Needed: one side of a robot fingertip's core, 800 a year. The datum is the end joint's axis, with y toward the pad, z toward the tip and the parting plane at x = 0. This side is x > 0.

The joint itself belongs to a metal tongue 4.5 mm thick, centred on the plane. Its tang reaches up to z = 13.2, between y = -4.6 and 2.2, and has to be held firmly. The link below ends in a nose of 6.5 mm radius about the joint, which turns through 90°. M1.6 screws come through the opposite half at (y, z) = (-2.6, 9.6) and (-0.8, 20.5).

In front sits a soft pad 12.7 mm wide, starting at z = 10. A white shell covers the back, with a key 3 mm wide and 4 mm long at z = 14.5, reaching in to y = -4.5. The fingertip presses with 10 N at z = 22. It should be human in size: within 9.5 mm of the plane and 33 mm long.

The load is small: 10 N at z = 22 gives 0.22 N m at the joint, and the metal tongue carries that. The core only has to hold the tang and give the finger its shape, so printed nylon serves, and printing makes the doubly curved outside at no extra cost.

The tang stands in a mortise with 0.08 mm of play for adhesive. The lower screw passes through it as well, so the bond isn't alone. Nuts sit in hexagon pockets of 3.3 mm across flats.

The heel is hollowed to a 7 mm radius, 0.5 mm clear of the nose. In front, the pad's seat leaves a rim about 2.3 mm wide at the side, which keeps the pad from being pushed off sideways. A pocket above the tang takes out weight and leaves an outer wall of about 1.2 mm.

CAD program (FreeCAD, mm):

```python
"""Tip plain half."""

import math

import FreeCAD as App
import Part
from FreeCAD import Vector

HALF_W = 8.75
TIP_HEEL_R = 7
TIP_HEEL_EDGE = [(-8, 1.6), (-4, 5.6), (0.5, 6.9), (9, 11)]
TONGUE = 2.25
TIP_HUB = 3.6
TIP_SCREWS = [(-2.6, 9.6), (-0.8, 20.5)]
SCREW_HOLE, NUT_AF, NUT_T = 1.8, 3.3, 1.3  # for ISO 4762 and ISO 4032 M1.6
SCREW_L = 12
TIP_ROWS = [(-3, 8.75, -7.5, -11, 3.6, 5.4), (3, 8.75, -7.5, -11, 3.7, 5.7), (9, 8.75, -7.3, -10.7, 3.6, 6.1), (14, 8.7, -6.9, -10.2, 3.3, 6.6),
            (19, 8.5, -6, -9.1, 2.6, 6.2), (23, 8, -4.7, -7.8, 1.6, 5.1), (26, 7.1, -3.4, -6.3, 0.7, 3.8), (28.2, 5.8, -2.3, -4.7, -0.1, 2.3),
            (29.6, 4.2, -1.6, -3.2, -0.4, 1.1), (30.3, 2.5, -1.2, -2, -0.6, 0.1)]
TIP_SEAM = [(-6.7, -4), (-6.7, 4), (-6.6, 11), (-5.7, 18), (-4.4, 23), (-3.2, 27), (-2.1, 31)]
TIP_SEAT = [(4.1, 10), (4.7, 14.5), (4.3, 19), (3.2, 23), (2, 26), (1, 28.3), (0.3, 31)]
KEY_W = 3
KEY_L = 4
KEY_PLAY = 0.15
TIP_KEY = 14.5
TIP_PAD_RIM = 2.4
TIP_HOLLOWS = [(-3.4, 3.4, 14.2, 18.3)]
LINK_WALL = 1.4
TIP_TANG = [(-TIP_HUB, 0), (2.2, 0), (2.2, 13.2, 1.3), (-TIP_HUB, 13.2, 1.3), (-4.6, 9.6, 3), (-TIP_HUB, 5.5, 3)]
MORTISE_PLAY = 0.08


def outline(*corners):
    """A polygon; a third number rounds that corner."""
    points = [Vector(c[0], c[1], 0) for c in corners]
    bends = []
    for i, corner in enumerate(corners):
        point = points[i]
        if len(corner) > 2:
            r = corner[2]
            back = (points[i - 1] - point).normalize()
            ahead = (points[(i + 1) % len(points)] - point).normalize()
            angle = back.getAngle(ahead) / 2
            reach = r / math.tan(angle)
            middle = point + (back + ahead).normalize() * (r / math.sin(angle) - r)
            bends.append((point + back * reach, middle, point + ahead * reach))
        else:
            bends.append((point,))
    edges = []
    for i, bend in enumerate(bends):
        edges.append(Part.LineSegment(bends[i - 1][-1], bend[0]).toShape())
        if len(bend) > 1:
            edges.append(Part.Arc(*bend).toShape())
    return Part.Face(Part.Wire(edges))


def block(u0, u1, v0, v1, r):
    return outline((u0, v0, r), (u1, v0, r), (u1, v1, r), (u0, v1, r))


def disc(d, u, v):
    return Part.Face(Part.Wire(Part.Circle(Vector(u, v, 0), Vector(0, 0, 1), d / 2).toShape()))


def hexagon(across_flats, u, v):
    r = across_flats / 2 / math.cos(math.radians(30))
    return outline(*[(u + r * math.cos(t), v + r * math.sin(t)) for t in map(math.radians, range(0, 360, 60))])


def beside(curve, *corners):
    """The area between a smooth curve and straight lines from its end back to its start."""
    spline = Part.BSplineCurve()
    spline.interpolate([Vector(u, v, 0) for u, v in curve])
    lines = Part.makePolygon([Vector(u, v, 0) for u, v in (curve[-1], *corners, curve[0])])
    return Part.Face(Part.Wire([spline.toShape()] + lines.Edges))


def along_x(face, x0, x1):
    """Extrudes a face in (y, z)."""
    place = App.Placement(Vector(x0, 0, 0), App.Rotation(Vector(1, 1, 1), 120))
    return face.transformed(place.toMatrix()).extrude(Vector(x1 - x0, 0, 0))


ACROSS = (-12, 12)  # right through a digit


def tip_section(z, half, back_edge, back, front_edge, front):
    right = [(half * math.sin(t), front_edge + (front - front_edge) * math.cos(t)) for t in map(math.radians, (0, 25, 50, 72))]
    right += [(half, front_edge + (back_edge - front_edge) * f) for f in (0.08, 0.36, 0.64, 0.92)]
    right += [(half * math.sin(t), back_edge + (back - back_edge) * math.cos(t)) for t in map(math.radians, (72, 50, 25, 0))]
    ring = right + [(-x, y) for x, y in right[-2:0:-1]]
    spline = Part.BSplineCurve()
    spline.interpolate(Points=[Vector(x, y, z) for x, y in ring[1:] + ring[:1]], PeriodicFlag=True,
                       Parameters=[float(i) for i in range(len(ring) + 1)])
    return Part.Wire(spline.toShape())


def tip_skin():
    sections = [tip_section(z, w, be, b, fe, f) for z, w, be, b, fe, f in TIP_ROWS]
    return Part.makeLoft(sections, True, False, False, 8)


def behind_tip_seam():
    return beside(TIP_SEAM, (-15, 31), (-15, -4))


def before_tip_seat():
    return beside(TIP_SEAT, (10, 31), (10, TIP_SEAT[0][1]))


def tip_link():
    link = tip_skin()
    link = link.cut(along_x(behind_tip_seam(), *ACROSS))
    link = link.cut(along_x(disc(2 * TIP_HEEL_R, 0, 0), *ACROSS))
    link = link.cut(along_x(outline(*TIP_HEEL_EDGE, (9, -5), (-8, -5)), *ACROSS))
    pad_half = HALF_W - TIP_PAD_RIM
    link = link.cut(along_x(before_tip_seat(), -pad_half - 0.1, pad_half + 0.1))
    mortise = outline(*TIP_TANG).makeOffset2D(MORTISE_PLAY)
    link = link.cut(along_x(mortise, -TONGUE - MORTISE_PLAY, TONGUE + MORTISE_PLAY))
    for hollow in TIP_HOLLOWS:
        link = link.cut(along_x(block(*hollow, 1.2), LINK_WALL - HALF_W, HALF_W - LINK_WALL))
    seat = (SCREW_L - NUT_T) / 2
    for screw in TIP_SCREWS:
        link = link.cut(along_x(disc(SCREW_HOLE, *screw), *ACROSS))
        link = link.cut(along_x(hexagon(NUT_AF, *screw), seat, ACROSS[1]))
    key = Part.makeBox(KEY_W + 2 * KEY_PLAY, 9 - 4.3, KEY_L + 2 * KEY_PLAY,
                       Vector(-KEY_W / 2 - KEY_PLAY, -9, TIP_KEY - KEY_L / 2 - KEY_PLAY))
    return link.cut(key)


link = tip_link()
half = link.common(Part.makeBox(20, 40, 80, Vector(0, -20, -20)))

result = half
Part.show(result)
```
